Floor of an air shower's side box; it ties the box's walls together and carries two blowers of about 10 kg.

Datum: x from the skin's outer face, y from mid-length, z from the pan's underside.

- Skin: inner face at x 1.2; 4.8 rivets at z 12, y ±250 and ±750
- End walls: inner faces at y ±998.8; they lap behind the skin beyond y ±960, and end at the front in lips 20 deep at y ±885. Notches up to z 1.2 let the floor in: 10 deep from the lap's edge, and right through the front lip
- Front: plane x 250, with two openings from y ±45 to ±885. The post between them has 1.2 mm lips, 20 deep, at y ±45
- Base: M6 studs at x 30 and 220, y 0 and ±850; M10 anchors at the same x, y ±780. The box must shift 4 mm each way in x
- Front panels: an M4 screw at z 15, y ±465 each; their seal presses from z 24 to 36
- Blower feet slide out at z 46
- Wet wiping nearby; 240 a year

One sheet can be floor, wall flange and front sill at once, so I fold the pan from 1.0 mm stainless 304 after laser cutting.

At the back, two lips 20 high lie on the skin and take its four rivets. Since the holes are cut with the outline, they also set the skin's position.

At the front, each opening gets a sill 45 high. It must back the panel's seal up to 36 and stay under the blower's feet at 46, which leaves 1 mm to slide over. A 6 mm hole in each sill takes an M4 rivet nut.

The base holes are slots, 8 and 11 wide, with 8 mm between their end centres. That gives the 4 mm of shift each way.

Narrow slots let the middle post's lips pass through the floor, and the front corners are relieved so that the sills fold freely. The pan keeps 0.5 mm of play to each end wall.

The part in CadQuery (millimetres):

```python
"""Bottom pan."""

import math
import cadquery as cq

DEPTH = 2000
BOX = 250
THIN = 1.0
SKIN = 1.2
LIP = 20
FIT = 0.2
RIVET_NUT_HOLE = {4: 6, 5: 7, 6: 9}
RUNNER_W = 60
RUNNER_X = (RUNNER_W / 2, BOX - RUNNER_W / 2)  # from the outer skin
BASE_STUD_Y, BASE_STUD_HOLE, ANCHOR_Y, ANCHOR_D = (-850, 0, 850), 8, (-780, 780), 11
BOX_SHIFT = 4  # a box slides so far each way on its studs
FRAME_D = 70
PLAY, HALF_LAP = 0.5, LIP / 2  # of a shelf in its box, on each side; depth of the notches that set its height
BAY_Y = (DEPTH / 2 - FRAME_D) / 2
OPENING = 840
KERB = 45
UPRIGHT_R = 3  # inside radius of the long bends of end walls and middle post
SKIN_LAP = 40  # the end walls reach so far behind the skin
RIVET_D = 4.9
FOOT_RIVETS, FOOT_RIVET_PITCH, FOOT_RIVET_UP = 4, 500, 12  # along its foot
SEAM_GAP = 2
SCREW_IN = 13
HANDS = (-1, 1)  # the two sides of mid-length, along y


def folded(x, y, way, foot, height, half_length):
    """An upright flange with its outer face at x, and a foot that reaches the given way along x."""
    r = 2 * THIN  # outside radius of the bend
    outer, inner = r - r * math.sqrt(0.5), r - THIN * math.sqrt(0.5)
    return (
        cq.Workplane("XZ", origin=(x, y, 0))
        .moveTo(way * foot, 0)
        .lineTo(way * r, 0)
        .threePointArc((way * outer, outer), (0, r))
        .lineTo(0, height)
        .lineTo(way * THIN, height)
        .lineTo(way * THIN, r)
        .threePointArc((way * inner, inner), (way * r, THIN))
        .lineTo(way * foot, THIN)
        .close()
        .extrude(half_length, both=True)
    )


def deck(landing, nut_heights):
    """A shelf of a side box. Two lips lie on the skin, with a gap between them at mid-length, and two landings stand flush between the posts.

    A tab and an edge in each end wall's notches set its height.
    """
    relief, lap = 4 * SKIN, DEPTH / 2 - SKIN_LAP
    lip_y = (lap + SKIN + PLAY) / 2
    piece = (
        cq.Workplane("XY", origin=(2 * (SKIN + PLAY), 0, 0))
        .box(BOX - 3 * SKIN - 2 * PLAY, DEPTH - 2 * (SKIN + PLAY), THIN, centered=(False, True, False))
        .edges("|Z")
        .fillet(UPRIGHT_R)
    )
    tabs = cq.Workplane("XY", origin=(SKIN + FIT, 0, 0)).box(
        LIP, 2 * (lap + HALF_LAP - PLAY), THIN, centered=(False, True, False)
    )
    skin_relief = cq.Workplane("XY").rect(2 * (SKIN + 2 * THIN + PLAY), 2 * lap).extrude(THIN)
    bays = (
        cq.Workplane("XY")
        .pushPoints([(BOX, s * BAY_Y) for s in HANDS])
        .rect(2 * relief, OPENING + 2 * (SKIN + UPRIGHT_R))
        .extrude(THIN)
    )
    post_slots = (
        cq.Workplane("XY")
        .pushPoints([(BOX, s * (BAY_Y - (OPENING + SKIN) / 2)) for s in HANDS])
        .rect(2 * (LIP + PLAY), SKIN + 2 * PLAY)
        .extrude(THIN)
    )
    piece = piece.union(tabs).cut(skin_relief).cut(bays).cut(post_slots)
    for s in HANDS:
        piece = piece.union(folded(BOX, s * BAY_Y, -1, HALF_LAP, landing, OPENING / 2 - PLAY))
        piece = piece.union(folded(SKIN, s * lip_y, 1, HALF_LAP - SKIN, LIP, lap - THIN - lip_y))
    nut_holes = (
        cq.Workplane("YZ", origin=(BOX - THIN, 0, 0))
        .pushPoints([(s * BAY_Y, z) for s in HANDS for z in nut_heights])
        .circle(RIVET_NUT_HOLE[4] / 2)
        .extrude(THIN)
    )
    return piece.cut(nut_holes)


piece = deck(KERB, [SEAM_GAP + SCREW_IN])
for rows, d in ((BASE_STUD_Y, BASE_STUD_HOLE), (ANCHOR_Y, ANCHOR_D)):
    slots = (
        cq.Workplane("XY")
        .pushPoints([(x, y) for x in RUNNER_X for y in rows])
        .slot2D(2 * BOX_SHIFT + d, d)
        .extrude(THIN)
    )
    piece = piece.cut(slots)
foot_holes = (
    cq.Workplane("YZ", origin=(0, 0, FOOT_RIVET_UP))
    .rarray(FOOT_RIVET_PITCH, 1, FOOT_RIVETS, 1)
    .circle(RIVET_D / 2)
    .extrude(SKIN + THIN)
)

result = piece.cut(foot_holes)
```
